- Needed: 100,000 a year, to hold and separate three crimped pins inside a 690 V panel connector, flame class V-0.
- Datum: the connector's axis and mating face; y runs back, z up (mm).
- Pin axes: x ±3.9, z −4.3 (live); x 0, z 1.7 (earth). Each neck is 3.2 across and 3 long from y 25 (earth 23), between a 4.8 collar and a 4.8 barrel that ends at y 38 (earth 36).
- Leads are 4.8 across, already crimped, and leave to the rear.
- The body's hollow is a D of radius 8.7, flat at z 7.7, from y 17.3 (above z 3.6, only from y 19) to its rear face at y 36.5. A slot 1.5 wide runs down to z −9.5. Bosses 5.3 wide, from each pin outward, fill it to y 23.5 (earth 21.5). A 3.2 hole in each guides the pin's 3.0 shank.
- Four arms on that face, outer radius 13.1, have 0.5 barbs catching at y 43.25. They span z −7.5 to −3.6 and 1 to 3.8 on both sides.
- Load: 80 N rearward on one lead.
- Nothing may pass y 51.

The neck lies between a collar and a barrel that are both wider, so it can't enter a closed hole from either end. Each lead is drawn tail first through its own tube, and the pin's neck is clipped sideways into a fork. The fork's 3.0 mm mouth grips the 3.2 mm neck as it passes into a 3.3 mm seat. All three forks open outward, away from the barriers.

Polycarbonate of class V-0 lets the prongs spread once without cracking. A fork is 2.8 mm thick, and at 80 N the collar presses on about 7 mm² of it, or 11 MPa.

Three barriers, 1.1 mm thick at the front, meet near the centre and reach deep into the hollow to lengthen the path between poles. The lower one enters the slot.

The cap has a 1.3 mm wall and ends at y 48. Windows starting at y 43 take the barbs with 0.25 mm of end play. Slides in the injection mould form them, and a sloped rim leads the barbs in.

The model, in build123d:

```python
"""Retainer."""

from build123d import *

DRAFT = 0.6
PLAY = 0.1
SIDE_PLAY, END_PLAY = 0.2, 0.25  # between two mouldings, each within 0.1
EDGE = 0.3
POLE_X, POLE_Z, EARTH_Z = 3.9, -4.3, 1.7
POLES = {"L": (-POLE_X, POLE_Z), "N": (POLE_X, POLE_Z), "PE": (0, EARTH_Z)}
FLANGE_Y = 31
FLANGE_D = 35.5
FLANGE_T = 5.5
BACK_Y = FLANGE_Y + FLANGE_T
ROOM_R, ROOM_TOP, ROOM_CORNER, FLOOR_Y = 8.7, 7.7, 2, 17.3
SLOT_FLOOR = 9.5
SEAT_Y = 23.5
EARTH_LEAD = 2  # the three pins are alike; earth makes first because its seat lies further forward
SEATS = {"L": SEAT_Y, "N": SEAT_Y, "PE": SEAT_Y - EARTH_LEAD}
OUTWARD = {"L": 210, "N": -30, "PE": 90}  # degrees; the open side of each pole, away from the barriers
PIN_COLLAR = 1.5
PIN_NECK_D = 3.2
CAP_R, CAP_TOP, CAP_CORNER, CAP_WALL, END_Y = 14.4, 5.8, 1.8, 1.3, 48
STEP_X, STEP_Z = 11.8, 4.8
WINDOW_Y, WINDOWS = 43, [(-7.8, -2.9), (0.6, 4.1)]  # lower and upper edge of each pair; plain rectangles
BARB = 0.5
TUBE_Y, TUBE_D, TUBE_BREAK, CHAMBER_D = 43, 8.1, 0.2, 5.7  # the chambers take a swollen crimp, and leads up to 5.9 across
HUB_Z, HUB_D, BARRIER_T, BARRIER_ANGLE = -2.6, 7.6, 1.1, 33
WEB_X, WEB_Y, WEB_Z, SADDLE_W, SADDLE_Z = 7.6, 37.5, 2.4, 5.4, 3.8
FORK_T = 2.8
FORK_MOUTH = 3
FORK_FLARE = 4.8
FORKS = {net: seat + PIN_COLLAR for net, seat in SEATS.items()}


def station(y):
    """The cross-section plane at y; it faces the mating end."""
    return Plane.XZ.offset(-y)


def d_shape(r, top, corner, inset=0):
    """A circle with a flat top and rounded shoulders."""
    with BuildSketch() as outline:
        Circle(r - inset)
        with Locations((0, top - inset + r)):
            Rectangle(2 * r, 2 * r, mode=Mode.SUBTRACT)
        if corner:
            fillet(outline.vertices().group_by(Axis.Y)[-1], corner - inset)
    return outline.sketch


def pole(net):
    """A pole's place in a cross-section, with x toward its open side."""
    return Pos(*POLES[net]) * Rot(Z=OUTWARD[net])


def crimp_chambers():
    """The room for each crimp and its lead, behind the forks"""
    with BuildPart() as chambers:
        for net, y in FORKS.items():
            with BuildSketch(station(y + FORK_T)):
                with Locations(pole(net)):
                    Circle(CHAMBER_D / 2)
            extrude(amount=y + FORK_T - END_Y, taper=-DRAFT)
    return chambers.part


def cap_hollow():
    """The room inside the retainer's cap."""
    with BuildPart() as hollow:
        with BuildSketch(station(END_Y - CAP_WALL)):
            add(d_shape(CAP_R, CAP_TOP, CAP_CORNER, CAP_WALL))
        extrude(amount=END_Y - CAP_WALL - BACK_Y, taper=-DRAFT)
        # A lead-in for the barbs, which also clears the roots of their arms
        with BuildSketch(station(BACK_Y)):
            add(d_shape(CAP_R, CAP_TOP, CAP_CORNER, CAP_WALL - BARB))
        extrude(amount=-CAP_WALL, taper=30)
    return hollow.part


with BuildPart() as retainer:
    # Three barriers between the poles
    with BuildSketch(station(FLOOR_Y + END_PLAY)):
        with Locations(*[Pos(0, HUB_Z) * Rot(Z=a) for a in (BARRIER_ANGLE, 180 - BARRIER_ANGLE)]):
            Rectangle(2 * ROOM_R, BARRIER_T, align=(Align.MIN, Align.CENTER))
        Circle(ROOM_R - SIDE_PLAY, mode=Mode.INTERSECT)
        with Locations((0, HUB_Z)):
            Rectangle(BARRIER_T, HUB_Z + SLOT_FLOOR - SIDE_PLAY, align=(Align.CENTER, Align.MAX))
    barriers = extrude(amount=FLOOR_Y + END_PLAY - END_Y, taper=-DRAFT, mode=Mode.PRIVATE)
    # Cap, with a lip that covers the top of the body's hollow
    with BuildSketch(station(END_Y)):
        add(d_shape(CAP_R, CAP_TOP, CAP_CORNER))
    extrude(amount=END_Y - BACK_Y, taper=-DRAFT)
    fillet(retainer.faces().sort_by(Axis.Y)[-1].edges(), EDGE)
    with BuildSketch(station(BACK_Y)):
        add(d_shape(ROOM_R, ROOM_TOP, ROOM_CORNER, -CAP_WALL))
    extrude(amount=-CAP_WALL)
    add(cap_hollow(), mode=Mode.SUBTRACT)
    # Windows for the body's barbs
    with BuildSketch(station(WINDOW_Y)):
        for low, high in WINDOWS:
            with Locations((0, (low + high) / 2)):
                Rectangle(FLANGE_D, high - low)
    extrude(amount=WINDOW_Y + CAP_WALL - END_Y, mode=Mode.SUBTRACT)
    # The upper windows open through the roof, and the end wall steps down behind them
    with BuildSketch(Plane.YZ.offset(STEP_X)):
        Polygon((WINDOW_Y, WINDOWS[1][0]), (END_Y - CAP_WALL, WINDOWS[1][0]), (END_Y - CAP_WALL, STEP_Z), (END_Y, STEP_Z),
                (END_Y, CAP_R), (WINDOW_Y, CAP_R), align=None)
    step = extrude(amount=CAP_R, mode=Mode.SUBTRACT)
    mirror(step, about=Plane.YZ, mode=Mode.SUBTRACT)
    add(barriers)
    # Webs tie the barriers to the cap's roof and floor, and a saddle under the roof guides the earth lead
    with BuildSketch(station(WEB_Y)):
        with Locations((-WEB_X, WEB_Z), (WEB_X, WEB_Z)):
            Rectangle(BARRIER_T, CAP_TOP - CAP_WALL / 2 - WEB_Z, align=(Align.CENTER, Align.MIN))
        with Locations((0, HUB_Z)):
            Rectangle(BARRIER_T, HUB_Z + CAP_R - CAP_WALL / 2, align=(Align.CENTER, Align.MAX))
        with Locations((0, SADDLE_Z)):
            Rectangle(SADDLE_W, CAP_WALL, align=(Align.CENTER, Align.MIN))
    extrude(amount=WEB_Y + CAP_WALL - END_Y, taper=-DRAFT)
    # A tube round each lead, and a hub that cradles the crimps
    with BuildSketch(station(TUBE_Y)):
        with Locations(*POLES.values()):
            Circle(TUBE_D / 2)
    extrude(amount=TUBE_Y + CAP_WALL - END_Y, taper=-DRAFT)
    with BuildSketch(station(FORKS["PE"])):
        with Locations((0, HUB_Z)):
            Circle(HUB_D / 2)
    extrude(amount=FORKS["PE"] + CAP_WALL - END_Y, taper=-DRAFT)
    # Each pin's neck clips sideways into a fork on the hub; the body's guide then keeps it from coming out
    for net, y in FORKS.items():
        with BuildSketch(station(y)) as fork:
            with Locations(pole(net)):
                Circle(CHAMBER_D / 2)
        extrude(amount=-FORK_T)
        extrude(fork.sketch, amount=EARTH_LEAD, taper=-DRAFT, mode=Mode.SUBTRACT)
        with BuildSketch(station(y)):
            with Locations(pole(net)):
                Circle((PIN_NECK_D + PLAY) / 2)
                Rectangle(CHAMBER_D, FORK_MOUTH, align=(Align.MIN, Align.CENTER))
                Polygon((-FORK_MOUTH / 2, 0), (FORK_MOUTH, -FORK_FLARE / 2), (FORK_MOUTH, FORK_FLARE / 2), align=None)
        extrude(amount=-FORK_T, mode=Mode.SUBTRACT)
    add(crimp_chambers(), mode=Mode.SUBTRACT)
    chamfer([edge for hole in retainer.faces().sort_by(Axis.Y)[-1].inner_wires() for edge in hole.edges()], TUBE_BREAK)

result = retainer.part
```
